- Outer shell of a toy robot's left thigh, which swings 10 degrees each way about the hip.
- Datum (mm): u backward from the hip axis, v above the floor, z outward from the leg's mid-plane. Hip at (0, 178), knee at (0, 116).
- Inner shell: meets at z = 0; its 4.8 screw posts stand 1 proud at (5.5, 170) and (3.5, 151).
- Two hip rods: 8 mm heads at u 0 and −15.5, v 178, ending at z = 5.7. They must not creep outward.
- Shin: a 6.0 knee pin from z = 15.4 to a shoulder at 18.1; a disc of radius 11.5 beyond z = 18; a block up to z = 13 and v = 120.3, from u −25 to −10.
- Trim cover: needs a screw seat at (−2, 142.5), z = 20.3, and room for a 2.8 peg at (−6, 170) down to z = 8.
- Load: 60 N sideways at the toe, 138 from the knee; the two knee bearings are 39.5 apart.
- 60,000 yearly.

The knee bearing carries the load, so I start there. A 2 mm plate from z 15.75 to 17.75 has a 6.2 bore for the pin. It sees 60 × 138 / 39.5 = 210 N, or 17.5 MPa on 6 × 2 mm, which ABS stands briefly, so bearing and shell can be one injection moulding.

Outside the plate a round recess of radius 12.1 clears the shin's disc by 0.6. Inside it, the mouth is open to z = 13.9, which leaves 0.9 beside the shin's block.

A rib across both hip rods stands 0.2 behind their heads. Once the thigh is closed, the rods can't work outward.

The skin is 1.25 thick. Screws enter from outside through 4.9 wells at the inner shell's two posts, and the trim cover hides them. For that cover the shell has a sunk seat with a 1.8 screw bore, and a 3.1 hole for its peg.

The model, in CadQuery:

```python
"""Left thigh outer."""

import math
import cadquery as cq

THIN_WALL = 1.25  # of the thigh's curved skin
DRAFT = 1.0
BOSS_DRAFT = 0.6
SKIN_DRAFT = 1.5
END_DRAFT = 0.8
DOME = 0.87  # under 1, a rounded end is fuller than an ellipse
RIB = 1.1  # at its tip
FAR = 60  # beyond every skin
PILOT, CLEAR, WELL = 1.8, 2.5, 4.9
NUT_BOSS, WELL_BOSS, SPIGOT, WELL_FLOOR = 4.8, 7.4, 1, 3
HIP_V = 178
KNEE_V = 116
LINK_U = -15.5
ROD_HEAD = (8, 1.6)
ROD_SEAT = 4.1
THIGH = (((121, -30, 17, 24), (133, -30, 18, 23.5), (146, -29, 19, 20.5), (170, -26.5, 19, 16.5), (193, -25, 19, 14)), 2.75, (2, 0.96, 0.96), (20, 0.3, 0.4))
THIGH_SCREWS = [(5.5, 170), (3.5, 151)]  # under the pad
THIGH_PAD_SCREW = (-2, 142.5)
THIGH_PAD_PEG = (-6, 170)
THIGH_PAD_SEAT = 20.3
KNEE_R = 11.5
KNEE_RIM = 18
KNEE_TONGUE_W = 13


def slab(u0, u1, v0, v1, z0, z1, r, corners=None):
    """A rectangle with rounded corners at z0, narrowing toward z1 by the draft."""
    profile = cq.Sketch().rect(u1 - u0, v1 - v0).vertices(corners).fillet(r)
    return cq.Workplane("XY", origin=((u0 + u1) / 2, (v0 + v1) / 2, z0)).placeSketch(profile).extrude(z1 - z0, taper=DRAFT)


def peg(at, z0, z1, d, draft=BOSS_DRAFT):
    """A round post of diameter d at z0, narrowing toward z1 by the draft."""
    plane = cq.Plane(origin=(*at, z0), xDir=(0.6, 0.8, 0), normal=(0, 0, z1 - z0))
    height = abs(z1 - z0)
    if draft:
        post = cq.Solid.makeCone(d / 2, d / 2 - height * math.tan(math.radians(draft)), height)
    else:
        post = cq.Solid.makeCylinder(d / 2, height)
    return cq.Workplane(obj=post.moved(plane.location))


def rib(u0, u1, v0, v1, tip):
    grow = 2 * (FAR - tip) * math.tan(math.radians(BOSS_DRAFT))
    return (
        cq.Workplane("XY", origin=((u0 + u1) / 2, (v0 + v1) / 2, tip))
        .rect(u1 - u0, v1 - v0)
        .workplane(offset=FAR - tip)
        .rect(u1 - u0 + grow, v1 - v0 + grow)
        .loft(ruled=True)
    )


def section(v, u0, u1, deep, fullness, past, lean, tilt):
    """Half a full-bodied ellipse on the parting, its flanks run on past it. They lean in, and its plane tilts, for draft."""
    middle, half = (u0 + u1) / 2, (u1 - u0) / 2
    lean = min(lean, 0.6 * half / deep)
    fine = []
    for k in range(241):
        c, z = math.cos(k * math.pi / 240), deep * math.sin(k * math.pi / 240) ** (2 / fullness) if 0 < k < 240 else -past
        fine.append((middle + (half - lean * z) * math.copysign(abs(c) ** (2 / fullness), c), z))
    run = [0]
    for a, b in zip(fine, fine[1:]):
        run.append(run[-1] + math.dist(a, b))
    flat = [fine[0]]
    for k in range(1, 12):
        s = run[-1] * k / 12
        i = sum(r <= s for r in run) - 1
        t = (s - run[i]) / (run[i + 1] - run[i])
        flat.append([p + (q - p) * t for p, q in zip(fine[i], fine[i + 1])])
    flat.append(fine[-1])
    points = [cq.Vector(u, v + tilt * z, z) for u, z in flat]
    ways = [cq.Vector(-lean, tilt * up, up).normalized() * (run[-1] / 12) for up in (1, -1)]
    return cq.Wire.assembleEdges([
        cq.Edge.makeSpline(points, tangents=ways, parameters=list(range(13)), scale=False),
        cq.Edge.makeLine(points[-1], points[0]),
    ])


def evened(rows, count):
    """Rows at even steps, on curves that pass through the given ones and never overshoot them."""
    steps = [math.hypot(b[0] - a[0], max(abs(q - p) for p, q in zip(a[1:], b[1:]))) for a, b in zip(rows, rows[1:])]
    rates = [[(q - p) / h for p, q in zip(a, b)] for a, b, h in zip(rows, rows[1:], steps)]
    slopes = [rates[0], *([2 * p * q / (p + q) if p * q > 0 else 0 for p, q in zip(a, b)] for a, b in zip(rates, rates[1:])), rates[-1]]
    out = []
    for i in range(count):
        s, k = i * sum(steps) / (count - 1), 0
        while k < len(steps) - 1 and s > steps[k]:
            s, k = s - steps[k], k + 1
        t, h = s / steps[k], steps[k]
        out.append([(1 + 2 * t) * (1 - t) ** 2 * a + t * (1 - t) ** 2 * h * p + t * t * (3 - 2 * t) * b + t * t * (t - 1) * h * q for a, b, p, q in zip(rows[k], rows[k + 1], slopes[k], slopes[k + 1])])
    return out


def rounded(rows, tip, length, width_left, depth_left):
    """The rows drawn in toward one tip, along a full quarter ellipse."""
    first, out = math.asin(min(width_left, depth_left, 0.35)), []
    for v, u0, u1, deep in rows:
        cosine = math.cos(first) * max(1 - abs(v - tip) / length, 0) ** (1 / DOME)
        gone = (1 - (1 - cosine**2) ** (DOME / 2)) / (1 - math.sin(first) ** DOME)
        narrower = (u1 - u0) / 2 * (1 - width_left) * gone
        out.append((v, u0 + narrower, u1 - narrower, deep * (1 - (1 - depth_left) * gone)))
    return out


def shrunk(rows, inset):
    """The rows of a skin that lies inset inside the given one: each of its three edges is the envelope of circles along the old edge."""
    v0, v1, out = rows[0][0] + inset, rows[-1][0] - inset, []
    for k in range(61):
        v = v0 + (v1 - v0) * (0.5 - 0.4995 * math.cos(math.pi * k / 60))
        near = [(r, math.sqrt(inset**2 - (r[0] - v) ** 2)) for r in rows if abs(r[0] - v) < inset]
        out.append((v, max(r[1] + d for r, d in near), min(r[2] - d for r, d in near), min(r[3] - d for r, d in near)))
    return out


def form(skin, inset=0, past=0):
    """The solid half of a skin on one side of the parting, moved inward by inset; a room reaches past the parting."""
    rows, fullness, start, end = skin
    rows = evened(rows, 2000)
    rows = rounded(rounded(rows, rows[0][0], *start), rows[-1][0], *end)
    rows = evened(shrunk(rows, inset) if inset else rows, min(max(round((rows[-1][0] - rows[0][0]) / 3), 12), 26))
    sections = []
    for k, row in enumerate(rows):
        a, b = rows[max(k - 1, 0)], rows[min(k + 1, len(rows) - 1)]
        steep = min(math.hypot(1, max(abs(b[1] - a[1]), abs(b[2] - a[2])) / (b[0] - a[0])), 3)
        tilt = math.tan(math.radians(END_DRAFT)) * (1 - 2 * k / (len(rows) - 1))
        sections.append(section(*row, fullness, past + 1, math.tan(math.radians(SKIN_DRAFT)) * steep, tilt))
    above = cq.Workplane("XY", origin=(0, 150, -past)).rect(200, 200).extrude(FAR)
    return cq.Workplane(obj=cq.Solid.makeLoft(sections)).intersect(above)


def knee_recess(grow=0):
    return peg((0, KNEE_V), KNEE_RIM - 0.25 - grow, FAR, 2 * (KNEE_R + 0.6 + grow), -DRAFT)


half = form(THIGH).cut(form(THIGH, THIN_WALL, 1))

# Reaches half way into the wall: ribs and bosses end there
inside = form(THIGH, THIN_WALL / 2, 6)

half = half.union(knee_recess(2).intersect(inside))
for at in THIGH_SCREWS:
    half = half.union(peg(at, 0, FAR, WELL_BOSS, -BOSS_DRAFT).intersect(inside))
backing = rib(LINK_U - 2, 3, HIP_V - RIB / 2, HIP_V + RIB / 2, ROD_SEAT + ROD_HEAD[1] + 0.2)  # behind the rods' heads
half = half.union(backing.intersect(inside))

thigh_mouth = slab(-26.6, 12.5, 112, 125, -1, KNEE_TONGUE_W + 0.9, 2)
half = half.cut(thigh_mouth).cut(knee_recess())
for at in THIGH_SCREWS:
    half = (
        half.cut(peg(at, -0.5, SPIGOT, NUT_BOSS + 0.15, 0))
        .cut(peg(at, 0, WELL_FLOOR + 1, CLEAR, 0))
        .cut(peg(at, WELL_FLOOR, FAR, WELL, -BOSS_DRAFT))
    )

lug = KNEE_RIM - 0.25
knee_lug = slab(-8.2, 8.2, KNEE_V - 8.2, KNEE_V + 6.3, KNEE_TONGUE_W + 0.9, lug, 0.49 * 14.5, "<Y")
knee_lug = knee_lug.cut(slab(-8.2 + 1.4, 8.2 - 1.4, KNEE_V - 8.2 + 1.4, 130 - 1.4, 10, lug - 2, 8 - 1.4, "<Y"))
half = half.union(knee_lug).cut(peg((0, KNEE_V), 10, 30, 6.2, 0))

# fixings of the pad
seat = THIGH_PAD_SEAT - 0.3
half = (
    half.union(peg(THIGH_PAD_SCREW, seat - 6, FAR, NUT_BOSS, -BOSS_DRAFT).intersect(inside))
    .union(peg(THIGH_PAD_SCREW, seat - 1.3, FAR, WELL_BOSS + 3, -2).intersect(inside))
    .cut(peg(THIGH_PAD_SCREW, seat + 0.3, FAR, WELL_BOSS + 0.4, -2))
    .cut(peg(THIGH_PAD_SCREW, seat + 0.4, seat - 6.5, PILOT))
    .cut(peg(THIGH_PAD_PEG, 5, FAR, 3.1, 0))
)

result = half
```
